Each phase of a 75 kVA dry-type transformer needs a low-voltage winding that gives 90 V at 278 A all day, on a core that works at 3.75 V a turn; a short may drive 6.2 kA through it for 2 s. It is wound over sticks on an insulating tube, round a rectangle of 93 x 168 mm with 5 mm corners, in a coil 356 mm high of which edge insulation takes 12 mm at each end, and it may reach 67 mm from the coil's axis at the sides, where the next coil stands close. A lead bar 40 mm wide is welded across the conductor's start and another across its finish, both at the front; air at 40 °C rises past without fans, the insulation allows a rise of 150 K, and 900 are needed a year from a shop short of winders' hours.

At 3.75 V a turn, 90 V takes 24 turns. Flat wires in parallel would have to be transposed by hand, so I use one aluminium foil as wide as the winding is high. The winder then makes only 24 turns, with 0.13 mm aramid paper between them.

The foil is 332 x 0.6 mm, or 199 mm², and carries 278 / 199 = 1.4 A/mm². In a short it carries 31 A/mm² and warms by about 31² x 2 x 0.045 / 2.5 = 35 K. Copper would be smaller, but there is room for aluminium, which is lighter and cheaper.

Foil and paper build up to 24 x 0.73 = 17.5 mm, for which I allow 18. The sides therefore end 64.5 mm from the axis. Another 10 mm there would break the 67 mm limit, so the cooling duct halfway through the build opens only at front and rear, and runs out round the corners.

The part in build123d (millimetres):

```python
"""Secondary winding."""

from build123d import *

LEG_W = 85
STACK = 138
WINDING_H = 332
DUCT = 10
DUCT_END = 1.5
TUBE_T = 2
WEDGE_T = 3
TUBE_PLAY, TUBE_CORNER = 2, 3
SECONDARY_BUILD = 18
TUBE_IN = (LEG_W / 2 + TUBE_PLAY, STACK / 2 + WEDGE_T)
COIL_FLAT = TUBE_IN[0] - TUBE_CORNER
TUBE_OUT = (TUBE_IN[0] + TUBE_T, TUBE_IN[1] + TUBE_T)
SECONDARY_IN = (TUBE_OUT[0], TUBE_OUT[1] + DUCT)
SECONDARY_OUT = (SECONDARY_IN[0] + SECONDARY_BUILD, SECONDARY_IN[1] + SECONDARY_BUILD + DUCT)


def coil_ring(inner, outer):
    """Plan of the room between two contours of the coil."""
    with BuildSketch() as plan:
        RectangleRounded(2 * outer[0], 2 * outer[1], outer[0] - COIL_FLAT)
        RectangleRounded(2 * inner[0], 2 * inner[1], inner[0] - COIL_FLAT, mode=Mode.SUBTRACT)
    return plan.sketch


def end_ducts(inner, outer):
    """The contours inside and outside the ducts that lie halfway through a winding's build."""
    a, b = (inner[0] + outer[0]) / 2, (inner[1] + outer[1] - DUCT) / 2
    return (a, b), (a, b + DUCT)


def winding_plan(inner, outer):
    """Plan of a winding with one duct at each end."""
    under, over = end_ducts(inner, outer)
    with BuildSketch() as ducts:
        add(coil_ring(under, over))
        Rectangle(2 * (over[0] - DUCT_END), 2 * outer[1], mode=Mode.INTERSECT)
    with BuildSketch() as plan:
        add(coil_ring(inner, outer))
        add(ducts.sketch, mode=Mode.SUBTRACT)
    return plan.sketch


plan = winding_plan(SECONDARY_IN, SECONDARY_OUT)
height = WINDING_H

with BuildPart() as part:
    extrude(plan, height)

result = part.part
```
